- Holds one fixing point of four drawer slides, one above the other, clear of a bench's corner post.
- Datum: inner face of the end panel, and top of the floor sheet.
- The slides' mounting plane is 40.3 mm from the panel. The post reaches in 28.8 mm.
- Slide holes for 4 mm fasteners lie on the upright centreline at heights of 48, 182, 316 and 503 mm.
- Floor below and bearer above each have a slot 16.2 x 1.4 mm, centred 39.7 mm from the panel.
- The bearer is a channel open downward: web underside at 590.8 mm, top at 592 mm, legs 40.2 mm apart inside and reaching down to 574 mm.
- A loaded open drawer, its own weight included, presses a front fixing down with up to 200 N and lifts a rear one with about 80 N. The bearer adds about 150 N.
- The width between slides must not depend on the welder.
- 1,200 a year.

Four slides cross this piece at one place each, so a single upright does for all of them. It is a hat section in 1.2 mm DC01 steel, laser cut, folded four times and welded in, then coated with the body.

The crown is 40 mm wide and stands 40.3 mm off the panel, 11.5 mm beyond the post. Two 15 mm feet give flat laps for welding to the panel. They stop just below the bearer's legs, while the hat's walls run on up between them.

A 16 mm tab at each end of the crown enters the slots in floor and bearer, so laser-cut holes set the slide width. Shoulders 32 mm wide beside the upper tab carry the bearer's web. The tab ends flush with the bearer's top and can't lift whatever lies on it.

The four 4.3 mm holes take 4 mm rivets.

The part in FreeCAD (millimetres):

```python
"""Slide carrier. An upright hat section that brings the slides in past the post, and rises into a bearer. Its feet lie on x = 0."""

import FreeCAD as App
import Part
from FreeCAD import Vector

HEIGHT = 840
TOP_T = 40
T = 1.2  # body, fronts and door
SEAM = 0.3  # gap between the feet and the bearer's legs
FLANGE = 20  # usual flange
TAB = 16
TAB_OUT = T + 1
FRONT_W, FRONT_H, GAP = 464, 131, 3
BAY, ROW = FRONT_W + GAP, FRONT_H + GAP
OPENING = 3 * BAY + GAP  # between the posts
POST = 30
BODY_W, BODY_TOP = OPENING + 2 * POST, HEIGHT - TOP_T
RAIL_H = 50
RAIL_Z = BODY_TOP - GAP - ROW - RAIL_H  # underside of the cross rail
FLOOR_Z = RAIL_Z - GAP - 3 * ROW  # top of the floor
CLEAR_W = BAY - FLANGE  # between the faces that carry a pair of slides
CARRIER_W, CARRIER_FOOT = 40, 15
BEARER_H = 18
CARRIER_D = BODY_W / 2 - T - BAY - CLEAR_W / 2
WALL_H = BODY_TOP - BEARER_H - FLOOR_Z
SLIDE_Z = 45
RIVET_HOLE = 4.3
ROW_ZS = [FLOOR_Z + GAP + k * ROW for k in range(3)] + [RAIL_Z + RAIL_H + GAP]
WALL_RIVET_ZS = [z + SLIDE_Z - FLOOR_Z - WALL_H / 2 for z in ROW_ZS]  # heights of the slide holes, from half of WALL_H


half, wide, high = CARRIER_W / 2, CARRIER_W / 2 + CARRIER_FOOT, WALL_H + BEARER_H
section = [
    (T, -wide), (T, -half), (CARRIER_D, -half), (CARRIER_D, half), (T, half), (T, wide),
    (0, wide), (0, half - T), (CARRIER_D - T, half - T), (CARRIER_D - T, T - half), (0, T - half), (0, -wide),
]
outline = Part.makePolygon([Vector(x, y, 0) for x, y in section + section[:1]])
carrier = Part.Face(outline).extrude(Vector(0, 0, high - 2 * T))

# bends: 2 * T outside, T inside
for x, y, radius in [
    (0, half - T, 2 * T),
    (T, half, T),
    (CARRIER_D, half, 2 * T),
    (CARRIER_D - T, half - T, T),
]:
    for side in (-1, 1):
        corner = Vector(x, side * y, high / 2 - T)
        edge = min(carrier.Edges, key=lambda e: e.CenterOfMass.distanceToPoint(corner))
        carrier = carrier.makeFillet(radius, [edge])

# the feet end under the bearer's legs
carrier = carrier.cut(Part.makeBox(5 * T, 2 * wide, BEARER_H, Vector(-5 * T / 2, -wide, WALL_H - SEAM)))
# tabs, into the floor and the bearer
tabs = Part.makeBox(T, TAB, high + TAB_OUT, Vector(CARRIER_D - T, -TAB / 2, -TAB_OUT))
# shoulders, under the bearer's web
shoulders = Part.makeBox(T, 2 * TAB, high - T, Vector(CARRIER_D - T, -TAB, 0))
carrier = carrier.fuse(tabs).fuse(shoulders).removeSplitter()

rivet_holes = [
    Part.makeCylinder(RIVET_HOLE / 2, T, Vector(CARRIER_D - T, 0, WALL_H / 2 + z), Vector(1, 0, 0))
    for z in WALL_RIVET_ZS
]

result = carrier.cut(Part.makeCompound(rivet_holes))
Part.show(result)
```
